Painted steel frames in a welding cell need a point where a cable can be bolted to bare metal. Three of these carry welding current back from the tables; the fourth earths the robot's pedestal.

- It stands on the flat side of a square steel tube, whose wall is 3 mm on the tables and 6 mm on the pedestal.
- The cable lug has a flat palm 28 mm wide and 4.5 mm thick, with a hole for M10. A 2 mm washer and an M10 × 20 screw hold it. On the pedestal the same screw holds a ring terminal and washer, 1.8 mm thick together.
- The inside of the tube cannot be reached.
- Current: 350 A at 60% duty, equal to 271 A lasting.
- The frame is painted after welding; the contact must stay bare.
- 800 a year.

A 3 mm tube wall is too thin for an M10 thread and nobody can hold a nut inside, so the thread needs its own block of steel. A round one is quick to turn and has an even weld all round.

The diameter is 32 mm, so the 28 mm palm lies on metal across its full width. The length is 20 mm. Through the washer and lug, the M10 × 20 screw enters 13.5 mm, well over one diameter, and stops 6.5 mm short of the tube. With the pedestal's thinner terminal it enters 18.2 mm and still stops short. The thread runs right through, so there is no blind bottom for the tap to hit.

Heat is no concern: 20 mm of steel with 726 mm² of section has about 4 µΩ, and 271 A makes 0.3 W in it.

S235 matches the frame for welding. The raised face and thread are simple to mask before painting, which a patch on the tube itself would not be.

The part in OpenSCAD (millimetres):

```openscad
// Earth boss.

$fn = 96;

LEAD_IN = 0.5;
BOSS_D = 32;  // earth boss, whose face and M10 thread are masked from the paint
BOSS_L = 20;
THREAD_D = 10;
eps = 0.01;

// A cylinder on z = 0 with both ends chamfered.
module stepped(d, l, edge = LEAD_IN) {
    rotate_extrude()
        polygon([
            [0, 0],
            [d / 2 - edge, 0],
            [d / 2, edge],
            [d / 2, l - edge],
            [d / 2 - edge, l],
            [0, l]
        ]);
}

difference() {
    stepped(BOSS_D, BOSS_L);

    // earth screw
    translate([0, 0, -eps])
        cylinder(d = THREAD_D, h = BOSS_L + 2 * eps);
}
```
